- 300 a year, for an indoor robot: hangs a charging receiver on the robot's right side, as seen from the front.
- Datum: robot's centre at the top of its lid; x right in that view, y rearward, z up, mm.
- Clamped between two metal spacers, which end flush with the lid's top, and a rack frame by two M6 bolts at (188, ±80). A packer as thick as this plate levels the frame on the left.
- The lid's side reaches x 225. A second plate fills the rear up to x 160.
- Receiver bracket: lies on a face at x 234, with M5 screws from outside at y ±130, z −89.
- The receiver's cable passes y 180, z −98 and needs a tie.
- Hung mass: about 1 kg, 30 outside that face. If the robot docks askew, 67 N may push it inward at z −152.
- A laser scanner at (0, −70, −59) must see out through or past the plate.

The plate has to cross the scanner's view to reach the bracket, so it is mostly window there. Three openings, 120 × 20 mm, sit at the scan's height. Two webs of 10 mm stand between them, and strips of 35 and 20 mm remain at the ends. Seen from 232 mm away, the web nearly opposite the scanner hides 2.5°.

The metal left is enough. The hung 10 N acts 30 mm out, so 0.3 N m crosses 75 mm of 2 mm sheet: 6 MPa. The 67 N push acts 103 mm below the windows' upper edge: 6.9 N m, or 138 MPa, still below the 195 MPa or so at which 5052-H32 yields.

One sheet of 5052 with a single bend makes both the flange under the rack frame and the hanging face. The flange starts at x 162, 2 mm clear of the rear plate. The face hangs 7 mm outside the lid, which leaves room for the pressed-in M5 nuts behind it. It runs down to z −128, past the bracket's screws and the cable's tie slots, and ends in R40 corners that do not catch on passers-by.

CAD program (CadQuery, mm):

```python
"""Side plate. Here z counts from the floor: the lid's top, z 0 in the brief, lies at LID_TOP."""

import cadquery as cq

SIDES = (-1, 1)
CORNERS = [(a, b) for a in SIDES for b in SIDES]
CLEAR = {2.5: 2.9, 3: 3.4, 4: 4.5, 5: 5.5, 6: 6.6}
CLINCH = {4: (5.4, 7.9, 2), 5: (6.4, 8.7, 2), 6: (8.7, 11, 4)}  # shank, body, height
LID_TOP = 300
SHEET = 2
TIE_SLOT, TIE_BRIDGE = (6, 2.5), 7  # a pair of slots for a cable tie
PLATE_IN, PLATE_OUT, PLATE_R = 162, 234, 12
SIDE_PLATE_Y, SIDE_PLATE_LOW, SIDE_PLATE_R, SIDE_PLATE_SLOT = (-225, 210), 172, 40, (187, -216, 36, 4)
SCAN_Z = 241
SCAN_HIGH = 20
SIDE_WINDOW = 120
SIDE_WINDOW_PITCH = 130
RAIL_LOW = LID_TOP + SHEET
DECK_BOLT_X, DECK_BOLT_Y = 188, 80
DECK_BOLTS = [(a * DECK_BOLT_X, b * DECK_BOLT_Y) for a, b in CORNERS]
HOOD_SCREWS = [(a * 130, 211) for a in SIDES]
LEAD_TIE = (180, 202)


# The section of a bent sheet: the bend has radius SHEET inside and 2 * SHEET outside
plate = (
    cq.Workplane("XZ", origin=(0, SIDE_PLATE_Y[0], 0))
    .moveTo(PLATE_OUT, SIDE_PLATE_LOW)
    .lineTo(PLATE_OUT, RAIL_LOW - 2 * SHEET)
    .tangentArcPoint((-2 * SHEET, 2 * SHEET), relative=True)
    .lineTo(PLATE_IN, RAIL_LOW)
    .lineTo(PLATE_IN, LID_TOP)
    .lineTo(PLATE_OUT - 2 * SHEET, LID_TOP)
    .tangentArcPoint((SHEET, -SHEET), relative=True)
    .lineTo(PLATE_OUT - SHEET, SIDE_PLATE_LOW)
    .close()
    .extrude(-(SIDE_PLATE_Y[1] - SIDE_PLATE_Y[0]))
)
plate = plate.edges("|X").edges("<Z").fillet(SIDE_PLATE_R)
plate = plate.edges("|Z").edges("<X").fillet(PLATE_R)

top = cq.Workplane("XY", origin=(0, 0, LID_TOP))
deck_holes = top.pushPoints(DECK_BOLTS[2:]).circle(CLEAR[6] / 2).extrude(SHEET)
deck_slot = top.center(*SIDE_PLATE_SLOT[:2]).slot2D(*SIDE_PLATE_SLOT[2:]).extrude(SHEET)
plate = plate.cut(deck_holes).cut(deck_slot)

screw_holes = (
    cq.Workplane("YZ", origin=(PLATE_OUT, 0, 0))
    .pushPoints(HOOD_SCREWS)
    .circle(CLINCH[5][0] / 2)
    .extrude(-SHEET)
)
windows = (
    cq.Workplane("YZ", origin=(PLATE_OUT, 0, SCAN_Z))
    .rarray(SIDE_WINDOW_PITCH, 1, 3, 1)
    .rect(SIDE_WINDOW, SCAN_HIGH)
    .extrude(-SHEET)
    .edges("|X")
    .fillet(4)
)
tie_slots = (
    cq.Workplane("YZ", origin=(PLATE_OUT, *LEAD_TIE))
    .rarray(1, TIE_BRIDGE, 1, 2)
    .slot2D(*TIE_SLOT)
    .extrude(-SHEET)
)
plate = plate.cut(screw_holes).cut(windows).cut(tie_slots)

result = plate
```
